The hollow lever of a hand hoist needs a back that closes it and carries half of its pawl mechanism. Coordinates are from the hoist's axis, with the grip toward -y. The lever's cavity is 130 mm wide at the head and 71 mm along the handle, and its walls stop 1.6 mm short of the back's outer face.

A bearing sleeve, 66 mm outside, passes through at the axis and is flanged over on the inside. Also to be held are two 13 mm spacer nuts at (±52, 0), a 16 mm collar for the pawl's shaft at (0, -55) and a plunger guide with a 34 x 16 mm foot from y = -79 to -113. Two M6 studs of the lever come through at (±19, -122). The pawl pushes its shaft sideways with up to 3.3 kN. It must keep out dust; 20,000 a year.

I draw it as a shallow tray in 3 mm S355, with its rim turned up into the lever. The rim makes the tray 11 mm deep, so it stands 9.4 mm inside the lever's walls with 0.5 mm all round. This overlap keeps dirt out at the sides without a seal, and the rim stiffens the sheet. The tray stops at y = -142, just past the studs, since the rest of the lever needs no back. Above its end rim a gap of about 9 mm stays open toward the handle, so some dust can get in there.

The holes are pierced after drawing: 66.2 mm for the sleeve, 16.2 mm for the collar and 6.6 mm for the studs. The narrowest web between two holes is that between sleeve and collar, 13.8 mm wide; even the whole 3.3 kN pulling on it gives only 3,300 / (13.8 x 3) = 80 MPa. Nuts, collar and guide are welded to the flat floor, so it has no beads there. The flat ends 5.6 mm from each spacer nut's centre, though, so a square foot would run 0.9 mm onto the 3 mm bend inside the rim and foul it by 0.15 mm. I therefore ask the nut's designer for a 1 mm chamfer round the foot, which brings its radius down to 5.5 mm. Powder coat follows the welding. The sleeve goes in after that. A 66 mm hole would leave it no play, and the coat would close the hole further, so the hole is 0.2 mm wider than the sleeve and is masked from the coat.

CAD program (CadQuery, mm):

```python
"""Inner shell, turned over about the y axis: its outer face is at z = 11 and its rim points down to z = 0."""

from math import sin, tan
import cadquery as cq

PLAY, KEY_PLAY = 0.3, 0.2  # of the pawl's shaft in its collar, and of the collar and the sleeve in their holes
LEVER_SIDE = [(17.3, -407, 10), (23, -295, 0), (38, -150, 400), (38, -33, 28), (76, 2.5, 17.5)]
LEVER_PEAK = (0, 70, 52)
LEVER_T = 2.5
LEVER_STUDS = [(-19, -122), (19, -122)]
SHELL_T = 3
SHELL_H = 11
SHELL_END = -145
SLEEVE_D = 66
SELECTOR_Y = -55
SELECTOR_SHAFT_D = 10
COLLAR = (SELECTOR_SHAFT_D + PLAY, 16, 22, 6.3, 2)


def mirrored(side, *middle):
    """The corners of a symmetric outline from those of its right side."""
    return [*side, *middle, *[(-x, y, r) for x, y, r in reversed(side)]]


def outline(corners):
    """The closed outline through the corners (x, y, radius), each rounded to its radius."""
    points = [cq.Vector(x, y) for x, y, _ in corners]
    path = cq.Workplane("XY")
    for i, (_, _, r) in enumerate(corners):
        corner = points[i]
        back = (points[i - 1] - corner).normalized()
        ahead = (points[(i + 1) % len(points)] - corner).normalized()
        half = back.getAngle(ahead) / 2
        start = corner + back * (r / tan(half))
        middle = corner + (back + ahead).normalized() * (r / sin(half) - r)
        end = corner + ahead * (r / tan(half))
        path = path.lineTo(start.x, start.y) if i else path.moveTo(start.x, start.y)
        path = path.threePointArc((middle.x, middle.y), (end.x, end.y))
    return path.close()


COLLAR_HOLE = ([(0, SELECTOR_Y)], COLLAR[1] + KEY_PLAY)
SHELL_HOLES = [([(0, 0)], SLEEVE_D + KEY_PLAY), ([(-x, y) for x, y in LEVER_STUDS], 6.6), COLLAR_HOLE]
SHELL_PLAN = mirrored([(LEVER_SIDE[2][0], SHELL_END, 20), *LEVER_SIDE[3:]], LEVER_PEAK)


def shell_form(inset):
    """The solid under one face of the drawn shell: inset is 0 for the outside and SHELL_T for the inside."""
    return (
        outline(SHELL_PLAN)
        .offset2D(-(LEVER_T + 0.5 + inset))
        .extrude(SHELL_H - inset)
        .faces(">Z")
        .edges()
        .fillet(6 - inset)
    )


part = shell_form(0).cut(shell_form(SHELL_T))
for spots, d in SHELL_HOLES:
    part = part.cut(cq.Workplane("XY").pushPoints(spots).circle(d / 2).extrude(SHELL_H))

result = part
```
